A pair of diving planes has two separate shafts that meet in the middle of the hull with a 1 mm gap. Tie them so that port and starboard move as one, yet either shaft can be drawn out for repair.

Both shafts are 4.96 mm in diameter, ground and hardened. Each has a flat, 5 mm long and 1.7 mm from the axis, centred 6 mm from the middle of the hull. The flats face the same way, toward the hull's open end, and that is where the screwdriver comes from. On one side a lever's 10 mm boss stands against your part, 11 mm from the middle.

The servo can put 0.3 N·m into the shafts, all of which may pass to one blade. The space is dry but may see condensation. The boat has a bow pair and a stern pair, so make two.

A plain sleeve with two set screws does this, and lets go of either shaft when one screw is loosened. I turn it from free-cutting brass, which doesn't rust and takes small threads well.

The length is 22 mm, so that its end meets the lever's boss at 11 mm. The 5 mm bore slides on the shafts with 0.04 mm of play and keeps them in line across the gap.

The M3 holes lie 5 and 17 mm from one end, 6 mm each side of the middle, over the flats. Both are on the same side, where the driver reaches them. At 0.3 N·m the edge of the screw's 2 mm point, 1 mm off centre, presses on the flat with 300 N, which is little for an M3 thread.

The outside is 12 mm. An M3 × 4 screw standing on the flat ends 5.7 mm from the axis, just below the surface, and has 3.2 mm of its thread in the 3.5 mm wall. The bore's edges are chamfered by 0.3 mm.

The part in build123d (millimetres):

```python
"""Plane joiner. z runs along the shafts from one end, with the middle of the hull at z = 11; +y faces the hull's open end."""

from build123d import *

AFT = (0, 1, 0)
CUT = Mode.SUBTRACT
FOOT = (Align.CENTER, Align.CENTER, Align.MIN)
SHAFT_D = 5
JOINER_D = 12
JOINER_LENGTH = 22
JOINER_SCREW_X = 6
JOINER_SCREWS = (JOINER_LENGTH / 2 - JOINER_SCREW_X, JOINER_LENGTH / 2 + JOINER_SCREW_X)


def disc(d, centre, way):
    with BuildSketch(Plane(centre, z_dir=way)) as sketch:
        Circle(d / 2)
    return sketch.sketch


with BuildPart() as part:
    Cylinder(JOINER_D / 2, JOINER_LENGTH, align=FOOT)
    Cylinder(SHAFT_D / 2, JOINER_LENGTH, align=FOOT, mode=CUT)
    chamfer(part.edges().filter_by(GeomType.CIRCLE), 0.3)
    for z in JOINER_SCREWS:
        extrude(disc(3, (0, 0, z), AFT), JOINER_D, mode=CUT)

result = part.part
```
